A servo's gear chamber needs a cover that also holds the upper ends of its shafts. Heights are from the seam with the body; x runs from the output axis toward the rear.
- Body outline 40.5 x 20.5 mm, x from -10.25. The body's lap stands 0.7 mm up, 1.15 mm inside that outline, with ribs reaching 1.02 mm.
- Output bearing 10 x 3 mm, lower face at 11.8, loaded with about 210 N.
- Two bushes, 4 mm across and 1.4 mm long, shoulders at 11.8, at x 10.8 and 20.1; up to 125 N on the first, less on the second.
- Gears up to 16.9 mm across turn below 11.4.
- A horn's 8 mm spigot reaches down to 15.6; its 9.3 mm hub ends at 16.9.
- Four 2 mm thread-forming screws from below at x -7.7 and 27.7, y ±7.7, tips at 9.9 and 11.7.
- A bracket sits at 19.2, with 2 mm screws at x 15.3 and at x 27.7, y ±7.7. A 20 mm wide arm on the horn should swing 110 degrees each way from the front.
- 50,000 yearly.

The bearing and both bushes must keep their distances, so one core forms all three seats in a single PA6-GF30 moulding. The bearing's top stands 0.6 mm above the cover's 14.2 mm high face, and a collar 11.8 mm across encloses it. The collar's 8.4 mm bore surrounds the horn's spigot with about 0.2 mm, which keeps coarse dust out.

The bracket face is 5 mm above the cover. I raise a five-sided boss there, with flanks at 55 degrees that pass 10.03 mm from the axis, so a bracket that keeps within this outline lets a 20 mm arm swing 125 degrees each way. A pocket leaves a rim and three screw pillars rather than a solid block.

The holes for the case screws are stepped, 2.3 mm and then 1.65 mm, which keeps their long core pins stiff. Inside the rim a rebate 1.05 mm from the outline squeezes the body's ribs by 0.03 mm, so the cover sits without play.

The part in CadQuery (millimetres):

```python
"""Top cover. z runs up the output axis from 23.3 mm below the seam with the body."""

from math import copysign, radians, sin, tan
import cadquery as cq

LENGTH, WIDTH, HEIGHT = 40.5, 20.5, 37.5
FRONT = -WIDTH / 2
REAR = FRONT + LENGTH
CENTRE = FRONT + LENGTH / 2
HIGH_SEAM = 23.3
CORNER_R, EDGE_R, SEAM_BREAK = 2, 0.5, 0.15
DRAFT = 0.5
WALL = 1.2
FIT = 0.1
INSIDE_R = 0.3
LIP_H = 0.7
REBATE = 1.05
DECK = HIGH_SEAM + LIP_H
CEILING = HEIGHT - WALL
SCREW_INSET = 2.55
SCREW_FRONT, SCREW_REAR, SCREW_Y = FRONT + SCREW_INSET, REAR - SCREW_INSET, WIDTH / 2 - SCREW_INSET
FRONT_SCREWS = [(SCREW_FRONT, side * SCREW_Y) for side in (-1, 1)]
REAR_SCREWS = [(SCREW_REAR, side * SCREW_Y) for side in (-1, 1)]
PILOT_D = 1.65
CLEAR_D = 2.3
PILLAR_R = 2
PILOT_Z = 29
BOSS_H, BOSS_INSET, BOSS_RIM = 5, 0.3, 1.3
NOSE_X, NOSE_R, FLANK_ANGLE, SHOULDER_R = 15.3, 2.5, 55, 2
BOSS_PILLAR_R, BOSS_PILLAR_SHIFT, BOSS_HOLE_DEPTH = 3, 0.4, 5.6
COLLAR_D, COLLAR_H, COLLAR_R, COLLAR_BORE = 11.8, 2.2, 1.2, 8.4
PINION_1, WHEEL_2 = (0.3, 12, 0.4, 0), (0.3, 50, -0.4, 0.06)
PINION_3, OUTPUT_GEAR = (0.4, 13, 0.4, 0), (0.4, 41, -0.4, 0.06)
PIN_X = OUTPUT_GEAR[0] * (OUTPUT_GEAR[1] + PINION_3[1]) / 2
MOTOR_X = PIN_X + WHEEL_2[0] * (WHEEL_2[1] + PINION_1[1]) / 2
BUSH_PRESS = 0.02
SEAT_PRESS = 0.02
GEAR_PLAY = 0.1
STEM_1 = (3, 1.55, 2.55)
STEM_3 = (4.2, 2.05, 4.15)
THRUST_H = 0.2
BUSH_D = 4
BUSH_L = 1.4
BUSH_FLANGE_T = 0.3
BUSH_BOSS = 6.4
UPPER_BEARING = (6, 10, 3)
GEAR_1_Z = DECK + THRUST_H + GEAR_PLAY
GEAR_3_Z = GEAR_1_Z + STEM_1[1] + STEM_1[2] + GEAR_PLAY
GEAR_TOP = GEAR_3_Z + STEM_3[1] + STEM_3[2]
SEAT_Z = GEAR_TOP + GEAR_PLAY + BUSH_FLANGE_T
BUSH_FLOOR = SEAT_Z + BUSH_L + FIT
AXIS = [(0, 0)]
PINS = [(PIN_X, 0), (MOTOR_X, 0)]


def round_feature(spots, d, start, end, angle=DRAFT):
    """Pillars or holes, d across at the height start and narrowing toward end."""
    height = abs(end - start)
    far = d / 2 - height * tan(radians(angle))
    origin, way = cq.Vector(0, 0, 0), cq.Vector(0, 0, copysign(1, end - start))
    if not angle:
        body = cq.Solid.makeCylinder(d / 2, height, origin, way)
    else:
        body = cq.Solid.makeCone(d / 2, far, height, origin, way)
    return cq.Workplane("XY").newObject([body.moved(cq.Location(cq.Vector(x, y, start))) for x, y in spots])


def lead_in(spots, d, z, way, size=0.3):
    """A chamfer on the mouth of holes that go in from the height z, upward (1) or downward (-1)."""
    return round_feature(spots, d + 2 * size, z, z + way * (size + 0.1), 45)


def drafted(plan, start, end):
    """A plan, the same on both sides of the x axis, drawn out from the height start to end, narrowing on the way."""
    plane = cq.Plane(origin=(0, 0, start), xDir=(1, 0, 0), normal=(0, 0, copysign(1, end - start)))
    return cq.Workplane(plane).placeSketch(plan).extrude(abs(end - start), taper=DRAFT)


def case_plan(inset=0.0):
    return (
        cq.Sketch()
        .push([(CENTRE, 0)])
        .rect(LENGTH - 2 * inset, WIDTH - 2 * inset)
        .reset()
        .vertices()
        .fillet(CORNER_R - inset)
        .reset()
    )


def room_plan():
    """The room between the walls and the four screw pillars."""
    notch = SCREW_INSET - WALL + PILLAR_R
    corners = [(x, side * (WIDTH / 2 - WALL)) for x in (FRONT + WALL, REAR - WALL) for side in (-1, 1)]
    return (
        cq.Sketch()
        .push([(CENTRE, 0)])
        .rect(LENGTH - 2 * WALL, WIDTH - 2 * WALL)
        .push(corners)
        .rect(2 * notch, 2 * notch, mode="s")
        .reset()
        .vertices("not (<X or >X or <Y or >Y)")
        .fillet(PILLAR_R)
        .reset()
        .vertices("<X or >X or <Y or >Y")
        .fillet(2 * INSIDE_R)
        .reset()
    )


def hollow(plan, mouth, floor):
    """A drafted hollow with its floor rounded into the walls."""
    return drafted(plan, mouth, floor).faces(">Z" if floor > mouth else "<Z").edges().fillet(INSIDE_R)


def boss_plan(inset=0.0):
    """The five-sided outline of a bracket boss."""
    slant = radians(FLANK_ANGLE)
    half, back = WIDTH / 2 - BOSS_INSET - inset, REAR - BOSS_INSET - inset
    nose = NOSE_X - (NOSE_R - inset) / sin(slant)
    shoulder = nose + half / tan(slant)
    return (
        cq.Sketch()
        .polygon([(nose, 0), (shoulder, -half), (back, -half), (back, half), (shoulder, half), (nose, 0)])
        .vertices("not (<X or >X)")
        .fillet(SHOULDER_R - inset)
        .reset()
        .vertices(">X")
        .fillet(CORNER_R - BOSS_INSET - inset / 2)
        .reset()
        .vertices("<X")
        .fillet(NOSE_R - inset)
        .reset()
    )


def bracket_boss(cover, face):
    """The boss on a cover's face: a rim round a pocket, three pillars, and the free screw hole in its nose."""
    top = face + BOSS_H
    pillars = [(x - BOSS_PILLAR_SHIFT, y - copysign(BOSS_PILLAR_SHIFT, y)) for x, y in REAR_SCREWS]
    pocket = (
        hollow(boss_plan(BOSS_RIM), top, face)
        .cut(round_feature([(NOSE_X, 0)], 2 * NOSE_R, face, top))
        .cut(round_feature(pillars, 2 * BOSS_PILLAR_R, face, top))
    )
    boss = drafted(boss_plan(), face - EDGE_R, top).faces(">Z").edges().fillet(0.3)
    return cover.union(boss).cut(pocket).cut(round_feature([(NOSE_X, 0)], PILOT_D, top, face))


collar_top = HEIGHT + COLLAR_H
cover = (
    drafted(case_plan(), HIGH_SEAM, HEIGHT)
    .faces(">Z").edges().fillet(EDGE_R)
    .faces("<Z").edges().chamfer(SEAM_BREAK)
)
cover = cover.union(round_feature(AXIS, COLLAR_D, HEIGHT, collar_top).faces(">Z").edges().fillet(COLLAR_R))
cover = bracket_boss(cover, HEIGHT)
cover = cover.cut(round_feature(REAR_SCREWS, PILOT_D, HEIGHT + BOSS_H, HEIGHT + BOSS_H - BOSS_HOLE_DEPTH))

# Gear chamber, with a rebate for the body's lap
cover = cover.cut(hollow(room_plan(), HIGH_SEAM, CEILING)).cut(drafted(case_plan(REBATE), HIGH_SEAM, DECK))

# Stepped holes for the case screws, which keep the core pins stiff
cover = (
    cover.cut(round_feature(FRONT_SCREWS + REAR_SCREWS, CLEAR_D, DECK, PILOT_Z))
    .cut(round_feature(FRONT_SCREWS, PILOT_D, PILOT_Z, CEILING))
    .cut(round_feature(REAR_SCREWS, PILOT_D, PILOT_Z, HEIGHT + BOSS_H - BOSS_HOLE_DEPTH))
    .cut(lead_in(FRONT_SCREWS + REAR_SCREWS, PILOT_D, PILOT_Z, 1, 0.2))
)

# Seat of the upper bearing
seat = UPPER_BEARING[1] - SEAT_PRESS
cover = (
    cover.union(round_feature(AXIS, seat + 2 * WALL, CEILING, SEAT_Z))
    .cut(round_feature(AXIS, seat, SEAT_Z, SEAT_Z + UPPER_BEARING[2], 0))
    .cut(lead_in(AXIS, seat, SEAT_Z, 1))
    .cut(round_feature(AXIS, COLLAR_BORE, collar_top, SEAT_Z))
)

# Seats of the pin bushes
cover = (
    cover.union(round_feature(PINS, BUSH_BOSS, CEILING, SEAT_Z))
    .cut(round_feature(PINS, BUSH_D - BUSH_PRESS, SEAT_Z, BUSH_FLOOR, 0))
    .cut(lead_in(PINS, BUSH_D - BUSH_PRESS, SEAT_Z, 1, 0.2))
)

result = cover
```
